Please take on the end housing in which a valve's pilot piston runs. Datum: its joint face with the valve body and the bore axis; x across, y up, seen from outside.

The body's face is 22 x 35 mm, with a 13 mm boss standing 3.5 mm out on the axis. The piston is 18.8 mm in diameter and 4.5 mm long, carries a 19 mm lip seal that spreads to 19.5 mm when free, and must travel 4 mm between the boss and your housing. A G 1/8 fitting brings the signal in along the axis at the outer end.

Two M2.5 pan screws with 0.6 mm washers go into the body at (-7.5, 13.3) and (7.5, -13.3), 4 mm deep. The body has 3 mm holes, 2.5 deep, at (8, 14.5) and (-8, -14.5) to take the fitting's torque. Air behind the piston must escape. Proof pressure is 12 bar; volume is 100,000 a year.

At 100,000 a year, zinc die casting gives the outside, screw recesses, coring and dowels together. Only the cylinder and the thread are cut, since the seal needs a true bore; the casting leaves 0.3 mm of stock at their mouths, and the cores' draft adds up to 0.4 mm deeper in.

The 19 mm cylinder is 12 mm deep: 3.5 for the boss, 4 for travel and 4.5 for the piston. Its floor is the rest stop. A 20° lead-in opens the mouth to 19.7 mm, so the seal's 19.5 mm lip enters without catching.

The G 1/8 port is tapped through the remaining 9 mm. A cored ring round it, and pockets above and below the cylinder, take out heavy zinc. Where pilot air presses, the thinnest side wall is about 1.35 mm; at 12 bar its hoop stress is 1.2 x 9.5 / 1.35 = 8.4 MPa.

Screw seats lie 17.4 mm from the joint: with washer and 4 mm of thread, that makes a 22 mm screw. Two cast 2.85 mm dowels take the torque, and a 3 x 0.4 mm slot in the joint face vents the piston.

CAD program (build123d, mm):

```python
"""Pilot housing."""

from math import radians, tan
from build123d import *

WIDTH, HEIGHT, CORNER_R = 22, 35, 1
AXIS_Z = HEIGHT / 2
G18 = (9.73, 0.907, 8.8, 9.8)  # G1/8
PORT_DEPTH = 11.2
PORT_CHAMFER = 0.2
BOSS_L = 3.5
STROKE = 4
SCREW_CLEAR = 2.9
SCREW_Y = 7.5
SCREW_Z = 13.3
SCREWS = ((-SCREW_Y, SCREW_Z), (SCREW_Y, -SCREW_Z))
DOWEL_D = 2.85
DOWEL_L = 2
DOWEL_Y = 8
DOWEL_Z = 14.5
HOUSING_DOWELS = ((DOWEL_Y, DOWEL_Z), (-DOWEL_Y, -DOWEL_Z))  # they take the torque of the pilot fitting
SHALLOW_DRAFT, CORE_DRAFT, DEEP_DRAFT, FLANGE_EDGE_R = 3, 2, 1.5, 0.6
WALL, ROOT_R, CORING_R, SCREW_BOSS_R, POST_R, STOCK = 1.5, 0.4, 1.3, 3, 2, 0.3
PISTON_L = 4.5
HOUSING_L, HOUSING_FLANGE, HOUSING_RECESS, HOUSING_EDGE_R, HOUSING_DRAFT = 21, 17.4, (3.6, 10.3, 3.5), 0.3, 0.7
VENT_W, VENT_DEPTH = 3, 0.4
CYLINDER_D, CYLINDER_L = 19, BOSS_L + STROKE + PISTON_L
PORT_BOSS_D, MOAT_D, MOAT_DEPTH = 13, 16.6, 6.5  # ring cored round the port
CYLINDER_LEAD = 1  # 20 degree lead-in
CYLINDER_RISE = CYLINDER_LEAD * tan(radians(20))
ON_BASE = (Align.CENTER, Align.CENTER, Align.MIN)


def port(thread):
    """Cuts a G port to ISO 228 at the current location."""
    major, _, core, depth = thread
    CounterSinkHole(major / 2, major / 2 + PORT_CHAMFER, depth, 90)
    Hole(core / 2, PORT_DEPTH)


def cap_outside(length, flange, recess, edge_r, taper, dowels):
    """The drafted block of a cap, joint face on z = 0, with two corner recesses for the screws, and its dowels."""
    across, up, recess_r = recess
    with BuildPart() as cap:
        with BuildSketch():
            RectangleRounded(WIDTH, HEIGHT, CORNER_R)
        extrude(amount=length, taper=taper)
        fillet(cap.edges().group_by(Axis.Z)[-1], edge_r)
        with BuildSketch(Plane.XY.offset(flange)):
            with PolarLocations(0, 2), Locations((-across, up)):
                RectangleRounded(WIDTH, WIDTH, recess_r, align=(Align.MAX, Align.MIN))
        extrude(amount=length, taper=-SHALLOW_DRAFT, mode=Mode.SUBTRACT)
        floors = cap.edges().filter_by(Plane.XY).filter_by_position(Axis.Z, flange - 0.1, flange + 0.1)
        fillet(floors.filter_by(lambda e: abs(e.center().X) > WIDTH / 2 - CORNER_R or abs(e.center().Y) > AXIS_Z - CORNER_R), FLANGE_EDGE_R)
        with BuildSketch():
            with Locations(*dowels):
                Circle(DOWEL_D / 2)
        extrude(amount=-DOWEL_L, taper=CORE_DRAFT)
    return cap.part


def housing_outside():
    outside = cap_outside(HOUSING_L, HOUSING_FLANGE, HOUSING_RECESS, HOUSING_EDGE_R, HOUSING_DRAFT, HOUSING_DOWELS)
    with BuildPart() as housing:
        add(outside)
        # Cored lead for the pilot port
        with BuildSketch(Plane.XY.offset(HOUSING_L)):
            Circle(G18[2] / 2 - STOCK)
        extrude(amount=CYLINDER_L - STOCK - HOUSING_L, taper=CORE_DRAFT, mode=Mode.SUBTRACT)
    return housing.part


def housing_coring():
    """The pocket that lightens the housing above the cylinder, and turned round, below it."""
    with BuildPart() as pocket:
        with BuildSketch() as outline:
            with Locations((SCREW_BOSS_R - SCREW_Y, 0)):
                Rectangle(SCREW_Y - SCREW_BOSS_R + WIDTH / 2 - WALL, HEIGHT / 2 - WALL, align=Align.MIN)
            Circle(CYLINDER_D / 2 + WALL, mode=Mode.SUBTRACT)
            with Locations((DOWEL_Y - POST_R, DOWEL_Z - POST_R)):
                RectangleRounded(WIDTH, WIDTH, POST_R, align=Align.MIN, mode=Mode.SUBTRACT)
            fillet(outline.vertices().filter_by(lambda v: (Vector(v) - (DOWEL_Y, DOWEL_Z)).length > POST_R + 0.1), CORING_R)
        extrude(amount=HOUSING_FLANGE - WALL)
        draft(pocket.faces().filter_by(Plane.XY, reverse=True), Plane.XY, DEEP_DRAFT)
        fillet(pocket.edges().group_by(Axis.Z)[-1], ROOT_R)
    return pocket.part


def housing_casting():
    outside, coring = housing_outside(), housing_coring()
    with BuildPart() as housing:
        add(outside)
        # Cored cylinder, ring round the port, pockets and screw holes
        with BuildSketch():
            Circle(CYLINDER_D / 2 - STOCK)
        extrude(amount=CYLINDER_L - STOCK, taper=CORE_DRAFT, mode=Mode.SUBTRACT)
        fillet(housing.edges(Select.LAST).sort_by(Axis.Z)[-1], ROOT_R)
        with BuildSketch(Plane.XZ) as moat:
            with Locations(((PORT_BOSS_D + MOAT_D) / 4, CYLINDER_L - STOCK)):
                Trapezoid((MOAT_D - PORT_BOSS_D) / 2, MOAT_DEPTH, 90 - CORE_DRAFT, align=(Align.CENTER, Align.MIN))
            fillet(moat.vertices().group_by(Axis.Y)[-1], ROOT_R)
        revolve(axis=Axis.Z, mode=Mode.SUBTRACT)
        with PolarLocations(0, 2):
            add(coring, mode=Mode.SUBTRACT)
        with BuildSketch(Plane.XY.offset(HOUSING_FLANGE)):
            with Locations(*SCREWS):
                Circle(SCREW_CLEAR / 2)
        extrude(amount=-HOUSING_FLANGE, taper=-DEEP_DRAFT, mode=Mode.SUBTRACT)
        # Vent for the room behind the piston
        with Locations((-WIDTH / 4, 0)):
            Box(WIDTH / 2, VENT_W, VENT_DEPTH, align=ON_BASE, mode=Mode.SUBTRACT)
    return housing.part


casting = housing_casting()
with BuildPart() as housing:
    add(casting)
    # Bored cylinder; its floor is the piston's stop at rest
    r = CYLINDER_D / 2
    with BuildSketch(Plane.XZ):
        Polygon((0, 0), (r + CYLINDER_RISE, 0), (r, CYLINDER_LEAD), (r, CYLINDER_L), (0, CYLINDER_L), align=None)
    revolve(axis=Axis.Z, mode=Mode.SUBTRACT)
    # G1/8 pilot port, tapped through
    with Locations((0, 0, HOUSING_L)):
        port(G18)

result = housing.part
```
